Where two arms of a multicopter fork from one spar, a skin must cover the joint from below, in rain and rotor wash. Take x outward from the craft's axis and z from the arms' mid-plane, where an upper skin meets this one. At x = 312 it continues a collar whose outline has corners 84 mm to each side at z = -25 and a keel at z = -49; a closing rib there spans 60 mm to each side. The arms' centre lines leave x = 498 at 64 degrees to each side. Their 34.9 mm tubes emerge 120 mm along, where fairings carry on. Inside lie a 28.6 mm square spar centred at z = -3.3 and a 35 mm thick fork block. At x = 538 a cap's 25 × 10 mm oval boss enters on the mid-plane. The metal inside carries all flight loads; 150 are needed a year.

The skin only keeps weather and air off the joint, so it should be light. It is also a forked hollow that narrows toward its openings, which a simple mould couldn't release. At 150 a year I sinter it in PA12, then seal and paint it.

The wall is 1.5 mm. The trunk divides into two short branches that end 120 mm along the arms, each with half of a 35.2 mm bore round its tube. At the root the closing rib covers only the middle 120 mm, so the lobe closes the rest itself with a 2.5 mm web on each side.

The split on the arms' mid-plane lets the skin go on after spar, arms and wires are in place. Half of the cap's recess lies in the outer end, 0.3 mm clear of the boss. Water that gets in leaves by a 2.5 mm drain low at the root.

The part in build123d (millimetres):

```python
"""Lower lobe. Here z counts from the ground, so the arms' mid-plane lies at z = 669."""

import functools
import math
from build123d import *

def polar(r, degrees):
    return r * math.cos(math.radians(degrees)), r * math.sin(math.radians(degrees))


def facing(point, normal):
    """The mouth of a hole or the seat of a screw: at point, with z along the outward normal."""
    return Location(Plane(point, z_dir=normal))


DOWN = (0, 0, -1)
HANGING = (Align.CENTER, Align.CENTER, Align.MAX)
WHEELBASE = 1600
ARM_Z = 669  # height of the arms and of the pods' middles
FORK_ANGLE = 64  # between a lobe and each of its arms
ARM_LENGTH = WHEELBASE / 4 / math.sin(math.radians(FORK_ANGLE))
FORK_R = polar(WHEELBASE / 2, 30)[0] - polar(ARM_LENGTH, FORK_ANGLE)[0]
SKIN = 1.5  # wall of the sintered lobes
LEAST_BLEND = 8
ROOT_T = 2.5
ROOT_RIM = 10
ROOT_HALF = 60
LOBE_ROWS = [  # x; crown z; then half width and z of the top crease, the chine and the bilge; keel z
    (312, 704, 48, 698, 84, 644, 55, 622, 620),
    (370, 701, 43, 697, 78, 649, 52, 630, 628),
    (430, 698, 37, 695, 74, 656, 50, 638, 636),
    (480, 696, 36, 694, 72, 663, 48, 643, 641),
    (515, 695, 30, 693, 50, 666, 34, 645, 643),
    (538, 691, 20, 689, 28, 667, 21, 649, 647),
]
ARM_ROWS = [(0, 54, 24, 24.5), (60, 56, 23.5, 23.5), (120, 44, 22.5, 22), (250, 29, 20.5, 20.3), (388, 19, 19, 19)]
ARM_SEAM = 120
SCOOP_FROM, SCOOP_TO, SCOOP_FLOOR, SCOOP_HALF = 336, 474, 684.5, (29, 17)
LATCH_W = 26
LATCH_Z = 704.5
LATCH_STEM = 12
LOCK_R = 322
CAP_BOSS = (25, 10)
ANTENNA_D = 26
ANTENNA_Z = 696
ANTENNA_NECK = 14
ARM_D = 34.925
WEEP_D = 2.5


def bore(d, depth):
    """A flat-bottomed hole under each current location."""
    Cylinder(d / 2, depth, align=HANGING, mode=Mode.SUBTRACT)


def outline(points, radius=0):
    """A polygon as a sketch, its corners rounded by one radius or by a list of them."""
    area = sum(a[0] * b[1] - a[1] * b[0] for a, b in zip(points, points[1:] + points[:1]))
    radii = radius if isinstance(radius, (list, tuple)) else [radius] * len(points)
    with BuildSketch(mode=Mode.PRIVATE) as sketch:
        Polygon(*(points if area > 0 else points[::-1]), align=None)
        for point, r in zip(points, radii):
            if r:
                fillet(sketch.vertices().sort_by_distance((*point, 0))[0], r)
    return sketch.sketch


def slab(x=(-999, 999), y=(-999, 999), z=(-999, 999)):
    """A box between the limits given."""
    return Solid.make_box(x[1] - x[0], y[1] - y[0], z[1] - z[0], Plane((x[0], y[0], z[0])))


def spaced(first, last, count):
    return [first + (last - first) * k / (count - 1) for k in range(count)]


def row_at(rows, x):
    """The row at x, on curves that pass through the given rows and never overshoot them."""
    rates = [[(v - u) / (b[0] - a[0]) for u, v in zip(a, b)] for a, b in zip(rows, rows[1:])]
    inner = [[2 * p * q / (p + q) if p * q > 0 else 0 for p, q in zip(a, b)] for a, b in zip(rates, rates[1:])]
    slopes = [rates[0], *inner, rates[-1]]
    k = min(max(sum(r[0] <= x for r in rows) - 1, 0), len(rows) - 2)
    h = rows[k + 1][0] - rows[k][0]
    t = (x - rows[k][0]) / h
    return [(1 + 2 * t) * (1 - t) ** 2 * a + t * (1 - t) ** 2 * h * p + t * t * (3 - 2 * t) * b + t * t * (t - 1) * h * q
            for a, b, p, q in zip(rows[k], rows[k + 1], slopes[k], slopes[k + 1])][1:]


def inset(points, ahead, wall):
    """An anticlockwise polygon moved in by a wall; ahead is the same polygon 1 mm further along the loft."""
    sides, moved = [], []
    for a, b, c, d in zip(points, points[1:] + points[:1], ahead, ahead[1:] + ahead[:1]):
        normal = Vector(a.Y - b.Y, b.X - a.X).normalized()
        sides.append((normal, [wall * math.hypot(1, normal.dot(run)) for run in (c - a, d - b)]))
    for p, (m, (_, s)), (n, (t, _)) in zip(points, sides[-1:] + sides, sides):
        moved.append(p + (m + n) * ((s + t) / 2 / (1 + m.dot(n))) + (m - n) * ((s - t) / 2 / max(1 - m.dot(n), 0.05)))
    return moved


def blended(points, inner, shares, lay):
    """A closed outline through the inner points. Its corners are concentric with those of points, each of which is blended
    over its share of the two sides that meet there."""
    def tangent_point(k, toward):
        side = points[toward] - points[k]
        least = min(LEAST_BLEND, (1 - shares[toward]) * side.length / 2)
        leg = max(shares[k] * side.length, least) - (inner[k] - points[k]).dot(side.normalized())
        return inner[k] + (inner[toward] - inner[k]).normalized() * max(leg, 0.5)

    bends = [[lay(p) for p in (tangent_point(k, k - 1), inner[k], tangent_point(k, (k + 1) % len(points)))]
             for k in range(len(points))]
    return Wire([edge for bend, after in zip(bends, bends[1:] + bends[:1])
                 for edge in (Edge.make_bezier(*bend), Edge.make_line(bend[2], after[0]))])


def along_x(s, p):
    return Vector(s, p.X, p.Y)


def faired(rows, shape, shares, stations, wall=0, lay=along_x, ruled=False):
    """A smooth solid through sections. shape turns a row into corners; with a wall, it is the room inside."""
    wires = []
    for s in stations:
        points, further = ([Vector(p) for p in shape(*row_at(rows, at))] for at in (s, s + 0.2))
        ahead = [p + (q - p) / (lay(s + 0.2, p) - lay(s, p)).length for p, q in zip(points, further)]
        wires.append(blended(points, inset(points, ahead, wall), shares, functools.partial(lay, s)))
    return Solid.make_loft(wires, ruled)


CREASES = (0.6, 0.25, 0.12, 0.16, 0.7, 0.16, 0.12, 0.25)  # keel and crown are broad, chines and bonnet lines crisp


def hull_shape(crown, top, top_z, chine, chine_z, bilge, bilge_z, keel):
    return [(0, keel), (bilge, bilge_z), (chine, chine_z), (top, top_z),
            (0, crown), (-top, top_z), (-chine, chine_z), (-bilge, bilge_z)]


def arm_shape(inner, outer, high):
    """An octagon that blends into an oval: round at the pod, wide toward the hull at the fork."""
    octagon = [polar(1 / math.cos(math.pi / 8), 22.5 + 45 * k) for k in range(8)]
    return [((inner - outer) / 2 + u * (inner + outer) / 2 if u > 0 else u * outer, v * high) for u, v in octagon]


def lobe_body(stations, wall=0):
    return faired(LOBE_ROWS, hull_shape, CREASES, stations, wall)


def arm_body(first, last, wall=0):
    return faired(ARM_ROWS, arm_shape, [0.45] * 8, spaced(first, last, 7), wall)


LOBE_ROOT = LOBE_ROWS[0][0]


def scoop(grown=0):
    """The long hollow on top of a lobe."""
    wide, narrow = SCOOP_HALF
    levels = []
    for z, more in ((SCOOP_FLOOR - grown, grown - 7), (LATCH_Z + 2, grown + 2)):
        first, last = SCOOP_FROM - more, SCOOP_TO + more
        points = [(first, -wide - more), (last, -narrow - more), (last, narrow + more), (first, wide + more)]
        levels.append((Pos(0, 0, z) * outline(points, 14 + more)).face().outer_wire())
    return Solid.make_loft(levels)


def arm_place(side):
    """An arm's frame in its lobe's: x along the tube, from the fork."""
    return Pos(FORK_R, 0, ARM_Z) * Rot(0, 0, side * FORK_ANGLE)


@functools.cache
def lobe_skin():
    root, end = LOBE_ROOT, LOBE_ROWS[-1][0]
    branch = arm_place(1) * arm_body(26, ARM_SEAM)
    branch_room = arm_place(1) * arm_body(28, ARM_SEAM - 5, SKIN)
    cheeks = [slab((0, root + ROOT_T), sorted((side * (ROOT_HALF + 0.15), side * 99))) for side in (-1, 1)]  # beside its rib
    trunk_room = lobe_body(spaced(root - 1, end - 3, 14), SKIN) - scoop(SKIN) - cheeks
    hollow = scoop()
    with BuildPart() as lobe:
        add(lobe_body(spaced(root, end, 14)))
        add([branch, branch.mirror(Plane.XZ)])
        add(slab((root, SCOOP_FROM - 4), (-LATCH_W / 2, LATCH_W / 2), (LATCH_Z - 6, LATCH_Z)))
        with Locations((FORK_R, 0, ANTENNA_Z)):
            Cylinder(ANTENNA_D / 2 + 5, 5, align=HANGING)
        for room in (trunk_room, branch_room, branch_room.mirror(Plane.XZ), hollow):
            add(room, mode=Mode.SUBTRACT)
        with Locations((LOCK_R, 0, LATCH_Z)):
            bore(LATCH_STEM + 0.3, 10)
        with Locations(*[arm_place(side) * facing((ARM_SEAM + 1, 0, 0), (1, 0, 0)) for side in (-1, 1)]):
            bore(ARM_D + 0.3, 8)
        with Locations((FORK_R, 0, ANTENNA_Z)):
            bore(ANTENNA_NECK + 0.6, 8)
        with Locations(facing((root + ROOT_RIM + 3, 0, LOBE_ROWS[0][-1]), DOWN)):
            bore(WEEP_D, 8)  # drain
        with BuildSketch(Plane.YZ.offset(end)):
            with Locations((0, ARM_Z)):
                SlotOverall(CAP_BOSS[0] + 0.6, CAP_BOSS[1] + 0.6)
        extrude(amount=-5, mode=Mode.SUBTRACT)
    return lobe.part


keep = Keep.BOTTOM

skin = lobe_skin()
with BuildPart() as half:
    add(skin)
    split(bisect_by=Plane.XY.offset(ARM_Z), keep=keep)

result = half.part
```
